Tools bolt to a robot's last axis through this piece. Its front is an ISO 9409-1 face: 200 mm across, a 100 mm recess free for 8 mm, and on a 160 mm circle eleven M12 threads and one hole for a 12 mm dowel. Depths count back from that face. The reducer's output face stands at 34 mm, 158 mm across, with a 40 mm spigot 6 mm high and twelve M12 threads on a 78 mm circle. An O-ring in that face, 155 mm over its groove, must be covered. At 100 mm radius a fixed pointer ends at 28 mm, and zero is read against the rim. The tool weighs 235 kg. Peaks are 1.5 kN m of torque and 2.9 kN m of bending, in foundry spray. Foundries change tools often. 400 a year.

Tools come and go, so the threads and the dowel hole must last. I turn the disc from 42CrMo4 and black it, as paint would spoil the face.

The rim is 26 mm thick, which leaves 2 mm to the pointer. The back steps down to 160 mm across and reaches the reducer at 34 mm, covering the O-ring. The M12 threads are 18 mm deep and blind, so spray cannot get in from behind. The dowel hole is reamed to the 12 H7 of an ISO 9409-1 face, 12.000 to 12.018 mm; in a press fit of 11.98 mm a tool's own dowel would jam. The dowel stays with the tool. I ask the tool's designer to grind it to h6, 11.989 to 12.000 mm, so that it slides into the disc, and to press it into a hole of 12 R7, 11.966 to 11.984 mm, in place of the 12.02 mm there.

The recess goes 20 mm deep. The reducer's screws stand in it with 12 mm heads, which keeps the front 8 mm free for the tool's spigot, and they clamp 14 mm of steel. At 40 kN each, with friction of 0.15, the twelve hold 12 × 40 × 0.039 × 0.15 = 2.8 kN m, nearly twice the peak torque. Bending pulls at the most loaded one with 2 × 2.9 / (12 × 0.039) = 12 kN, well under its 40 kN, so the joint stays shut. A 6 mm hole in the rim marks zero for the pointer.

The part in build123d (millimetres):

```python
"""Tool disc."""

import math
from typing import NamedTuple
from build123d import *

PEDESTAL_H = 600
SHOULDER_X, SHOULDER_Z = 320, 780
LOWER_ARM = 1075
ELBOW_RISE = 200
FOREARM = 1142.5
FLANGE_X = 200
POSE = {1: -48, 2: 20.5, 3: 27.5, 4: 0, 5: -56, 6: 0}
BASE = Pos(0, 0, PEDESTAL_H) * Rot(0, 0, -90)
FRAME = BASE * Rot(0, 0, POSE[1])
ARM = FRAME * Pos(SHOULDER_X, 0, SHOULDER_Z) * Rot(0, POSE[2], 0)
HOUSING = ARM * Pos(0, 0, LOWER_ARM) * Rot(0, POSE[3], 0)
TUBE = HOUSING * Pos(0, 0, ELBOW_RISE) * Rot(POSE[4], 0, 0)
TILT = TUBE * Pos(FOREARM, 0, 0) * Rot(0, POSE[5], 0)
TOOL = TILT * Pos(FLANGE_X, 0, 0) * Rot(POSE[6], 0, 0)
X, Y, Z = Vector(1, 0, 0), Vector(0, 1, 0), Vector(0, 0, 1)
G_HALF, G_QUARTER = 20.955, 13.157  # pipe threads, ISO 228
PITCH = {3: 0.5, 4: 0.7, 5: 0.8, 6: 1, 8: 1.25, 10: 1.5, 12: 1.75, 16: 2, 24: 3, G_HALF: 1.814, G_QUARTER: 1.337}
TAP_DRILL = {3: 2.5, 4: 3.3, 5: 4.2, 6: 5, 8: 6.8, 10: 8.5, 12: 10.2, 16: 14, 24: 21, G_HALF: 19, G_QUARTER: 11.8}
CLEARANCE = {3: 3.4, 4: 4.5, 5: 5.5, 6: 6.6, 8: 9, 10: 11, 12: 13.5, 16: 17.5, 24: 25}


def point(axis, level, u=0, v=0):
    """A point at a level along an axis; u and v are the other two coordinates, in the order x, y, z."""
    return Vector(level, u, v) if abs(axis.X) > 0.5 else Vector(u, level, v) if abs(axis.Y) > 0.5 else Vector(u, v, level)


def facing(origin, way, side=None):
    """The place of a piece whose z points this way, and whose x points to that side."""
    return Location(Plane(origin, x_dir=side or (Y if abs(way.X) > 0.99 else X - way * way.X), z_dir=way))


def polar(radius, angle, centre=(0, 0)):
    return centre[0] + radius * math.cos(math.radians(angle)), centre[1] + radius * math.sin(math.radians(angle))


def bolt_circle(axis, level, radius, count, centre=(0, 0), first=0):
    return [point(axis, level, *polar(radius, first + 360 * k / count, centre)) for k in range(count)]


def corners(*points):
    """The circles of a polygon whose corners (u, v, radius) are rounded, counter-clockwise."""
    points = [(*p, 0)[:3] for p in points]
    if sum(a[0] * b[1] - a[1] * b[0] for a, b in zip(points, points[1:] + points[:1])) < 0:
        points.reverse()
    circles = []
    for before, (u, v, radius), after in zip(points[-1:] + points, points, points[1:] + points[:1]):
        back, on = (Vector(*before[:2]) - Vector(u, v)).normalized(), (Vector(*after[:2]) - Vector(u, v)).normalized()
        centre = Vector(u, v) + ((back + on) * (radius / abs(on.cross(back).Z)) if radius else Vector())
        circles.append((centre.X, centre.Y, math.copysign(radius, on.cross(back).Z)))
    return circles


def oblong(u0, u1, v0, v1, radius=0):
    return corners((u0, v0, radius), (u1, v0, radius), (u1, v1, radius), (u0, v1, radius))


def outline(axis, level, circles):
    """The sketch inside a belt that runs counter-clockwise round circles (u, v, radius); a negative radius is a hollow."""
    on = lambda circle, angle: point(axis, level, *polar(circle[2], angle, circle))
    if len(circles) == 1:
        return Face(Wire.make_circle(circles[0][2], Plane(facing(point(axis, level, *circles[0][:2]), axis))))
    normals = [math.degrees(math.atan2(b[1] - a[1], b[0] - a[0]) - math.acos((a[2] - b[2]) / math.dist(a[:2], b[:2]))) for a, b in zip(circles, circles[1:] + circles[:1])]
    edges = []
    for circle, following, enter, leave in zip(circles, circles[1:] + circles[:1], normals[-1:] + normals, normals):
        if circle[2]:
            turn = (leave - enter) % 360 - 360 * (circle[2] < 0)
            edges.append(Edge.make_three_point_arc(on(circle, enter), on(circle, enter + turn / 2), on(circle, leave)))
        edges.append(Edge.make_line(on(circle, leave), on(following, leave)))
    return Face(Wire(edges))


def prism(axis, circles, start, end, mode=Mode.ADD):
    """Extrudes an outline from one level to another."""
    return extrude(outline(axis, start, circles), end - start, dir=axis, mode=mode)


def stepped(steps, lead):
    """The line (radius, z) of a stepped shaft or, with a negative lead, bore: (diameter, from, to) each, with lead-in chamfers."""
    line = []
    for k, (d, start, end) in enumerate(steps):
        free = [not 0 <= j < len(steps) or (d - steps[j][0]) / lead > 2.5 for j in (k - 1, k + 1)]
        line += [(d / 2 - lead, start), (d / 2, start + abs(lead))] if free[0] and d else [(d / 2, start)]
        line += [(d / 2, end - abs(lead)), (d / 2 - lead, end)] if free[1] and d else [(d / 2, end)]
    return line


class Turned(NamedTuple):
    """A turned shape about z: the steps of its outside and of its bore."""
    outside: list
    bore: list = ()
    lead: float = 0.5

    def lines(self):
        return stepped(self.outside, self.lead), stepped(self.bore or [(0, self.outside[0][1], self.outside[-1][2])], -self.lead)

    def section(self):
        outside, bore = self.lines()
        return outline(Y, 0, corners(*outside, *bore[::-1]))


class Drilling(NamedTuple):
    """A drilled hole: its mouth, the way in, and its thread or reamed size."""
    at: Vector
    way: Vector
    d: float
    depth: float
    tap: float = 0
    thread: float = 0
    ream: float = 0

    def solid(self):
        r, wide = self.d / 2, (self.tap or self.ream) / 2
        mouth = [(wide + 0.5, 0), (wide, 0.5)] if self.ream else [(wide or r, 0)]
        line = [(0, 0), *mouth, *([(wide, self.thread), (r, self.thread)] if self.tap else [(wide, self.depth)] * bool(self.ream)), (r, self.depth), (0, self.depth + 0.6 * r)]
        return Solid.revolve(outline(Y, 0, corners(*line)), 360, Axis.Z).moved(facing(self.at, self.way))


def tapped(at, way, size, thread):
    return Drilling(Vector(at), way, TAP_DRILL[size], thread + 2 * PITCH[size], size, thread)


def reamed(at, way, size, depth):
    return Drilling(Vector(at), way, size - (0.2 if size <= 13 else 0.5), depth, ream=size)


def zero_mark(at, way, depth=6):
    """The hole at which the fixed pointer stands when the axis is at zero."""
    return reamed(at, way, 6, depth)


def seen_from(place, holes):
    """Holes of a link in the coordinates of a piece that stands at this place in it."""
    plane = Plane(place)
    return [h._replace(at=plane.to_local_coords(h.at), way=plane.to_local_coords(plane.origin + h.way)) for h in holes]


class Bolts(NamedTuple):
    """A set of screws in a link: where their heads bear, the way their shanks point, and the thickness that they clamp."""
    link: Location
    size: float
    length: float
    heads: list
    way: Vector
    grip: float

    def clear(self):
        return [Drilling(Vector(p), self.way, CLEARANCE[self.size], self.grip + 0.5) for p in self.heads]

    def threads(self, through=0):
        depth = through + 2 * PITCH[self.size] if through else math.ceil(self.length - self.grip + 1.5 * PITCH[self.size])
        return [tapped(Vector(p) + self.way * self.grip, self.way, self.size, depth) for p in self.heads]

    def spot_faces(self, d, depth):
        return [Seat(Vector(p), -self.way, d, depth) for p in self.heads]

    def places(self):
        return [self.link * facing(p, -self.way) for p in self.heads]


class Seat(NamedTuple):
    """A machined round face or bore: the middle of its floor and the way out. A boss may stay in it; lead chamfers the bore's mouth or the boss's end; a fine one holds a press fit."""
    at: Vector
    out: Vector
    d: float
    depth: float
    lead: float = 0
    boss: float = 0
    fine: bool = False

    def solid(self):
        r, core, top, lead = self.d / 2, self.boss / 2, self.depth, self.lead
        rim = [(r, top - lead), (r + lead, top)] if lead and not core else [(r, top)]
        hub = [(core - lead, top), (core, top - lead)] if lead and core else [(core, top)]
        return Solid.revolve(outline(Y, 0, corners((core, 0), (r, 0), *rim, *hub)), 360, Axis.Z).moved(facing(self.at, self.out))


def machine(*groups):
    """Takes seats, flats and holes out of the piece that is being built."""
    for features in groups:
        add([feature.solid() for feature in features], mode=Mode.SUBTRACT)


class Reducer(NamedTuple):
    """A cycloidal reducer. Its case bears on z = 0 with its pilot toward the motor; diameters and heights are paired."""
    name: str
    ratio: float
    pilot: tuple
    flange: tuple
    body: tuple
    output: tuple
    spigot: tuple
    o_ring: tuple
    kg: float


REDUCER_6 = Reducer("cycloidal reducer 700 Nm i=125.8", 125.8, (160, 30), (198, 26), (158, 44), (158, 54), (40, 6), (164.7, 3.53), 9)
ALONG_X = facing((0, 0, 0), X)
DISC_T = 34
DISC_RECESS = 20
DISC_BOLTS = Bolts(TOOL, 12, 30, bolt_circle(X, -DISC_RECESS, 39, 12), -X, DISC_T - DISC_RECESS)
TOOL_DOWEL = polar(80, 120)  # its hole is reamed to 12 H7, for the dowel comes and goes with the tool
TOOL_DISC = Turned([(160, -DISC_T, -26), (200, -26, 0)], [(REDUCER_6.spigot[0], -DISC_T, -DISC_RECESS), (100, -DISC_RECESS, 0)], 1)
DISC_HOLES = seen_from(ALONG_X, [*DISC_BOLTS.clear(), *[tapped(point(X, 0, *polar(80, 30 * k)), -X, 12, 18) for k in range(12) if k != 4], reamed(point(X, 0, *TOOL_DOWEL), -X, 12, 16), zero_mark((-18, 100, 0), -Y)])
shape = TOOL_DISC
holes = DISC_HOLES
gear = None
flats = ()
keyway = None

with BuildPart() as piece:
    if gear:
        extrude(gear.sketch(), gear.end - gear.start, dir=Z)
        if hub := [(r, z) for r, z in shape.lines()[0] if r < gear.tip / 2 - 1.1]:
            revolve(outline(Y, 0, corners((0, hub[0][1]), *hub, (0, hub[-1][1]))), Axis.Z)
        if bore := shape.bore and shape.lines()[1]:
            revolve(outline(Y, 0, corners((0, bore[0][1]), *bore, (0, bore[-1][1]))), Axis.Z, mode=Mode.SUBTRACT)
    else:
        revolve(shape.section(), Axis.Z)
    if keyway:
        prism(Z, oblong(0, keyway.top, -keyway.width / 2, keyway.width / 2), shape.outside[0][1], shape.outside[-1][2], Mode.SUBTRACT)
    machine(*filter(None, (flats, holes)))

result = piece.part
```
